In a robot's rod joint, a 50 mm pin runs through a cast fork, and a nut on its end must clamp the needle bearing's inner ring and its washers without drawing the fork's ears together. Measured from the joint's middle, the last washer ends at 25.5 mm and the ear reaches from 33 to 70 mm with a 60 mm bore; the nut's face is 62 mm across and would otherwise land on the ear. Fill the space between pin, bore, washer and nut with a part that also passes half the rod's force, up to 38 kN, into the ear; 1,200 are needed a year.

The clamping force needs a path of its own past the ear, and a plain ring round the pin gives it one. It runs from the washer at 25.5 mm to 71.5 mm, so it is 46 mm long and stands 1.5 mm proud of the ear. The nut must tighten on the ring alone, and it takes that much to ensure it. The pin's head seats on the far ear, so at general tolerances (ISO 2768-m) the stack can come out 0.3 + 0.3 + 0.5 + 0.2 + 0.12 = 1.42 mm short, from the ring, the pin's shoulder, the distance over the ears, the two washers and the bearing. With a ring only 0.3 mm proud, the nut could then land on the ear and leave the bearing loose; with 1.5 mm, the ring still stands 0.08 mm proud at worst. The pin's thread has room for that.

The ring is 50.06 mm inside and 59.94 mm outside. It slides over the pin and through the bore by hand, yet leaves little play for the rod's force. Over the ear's 37 mm that force presses with 38,000 / (60 × 37) = 17 MPa, which cast iron bears easily. I make it of 42CrMo4, so the narrow end faces do not get dented by the nut. It is turned in two chuckings, with 0.5 mm chamfers at the end that enters first.

CAD program (FreeCAD, mm):

```python
"""Fork sleeve. Z runs along the pin from the joint's middle; the sleeve lies on the minus side, so the brief's 25.5 mm is Z = -25.5 here."""

import FreeCAD as App
import Part
from FreeCAD import Vector

SLIP = 0.03  # comes off a spigot's diameter
FORK_SEAT = 70
FORK_BORE = 60
WASHER_T = 5
FORK_BEARING = (50, 72, 41)  # NA 6910 UU

FORK_NUT = -FORK_SEAT - 1.5  # the sleeve stands proud of the ear by more than the stack's tolerances, 1.42
FORK_CLAMP = FORK_BEARING[2] / 2 + WASHER_T
SLEEVE_IN, SLEEVE_OUT = FORK_BEARING[0] / 2 + SLIP, FORK_BORE / 2 - SLIP  # radii of the fork sleeve

# corners (radius, z)
profile = [
    (SLEEVE_IN, FORK_NUT),
    (SLEEVE_OUT, FORK_NUT),
    (SLEEVE_OUT, -FORK_CLAMP - 0.5),
    (SLEEVE_OUT - 0.5, -FORK_CLAMP),
    (SLEEVE_IN + 0.5, -FORK_CLAMP),
    (SLEEVE_IN, -FORK_CLAMP - 0.5),
]

points = [Vector(r, 0, z) for r, z in profile]
face = Part.Face(Part.makePolygon(points + points[:1]))
result = face.revolve(Vector(0, 0, 0), Vector(0, 0, 1), 360)
Part.show(result)
```
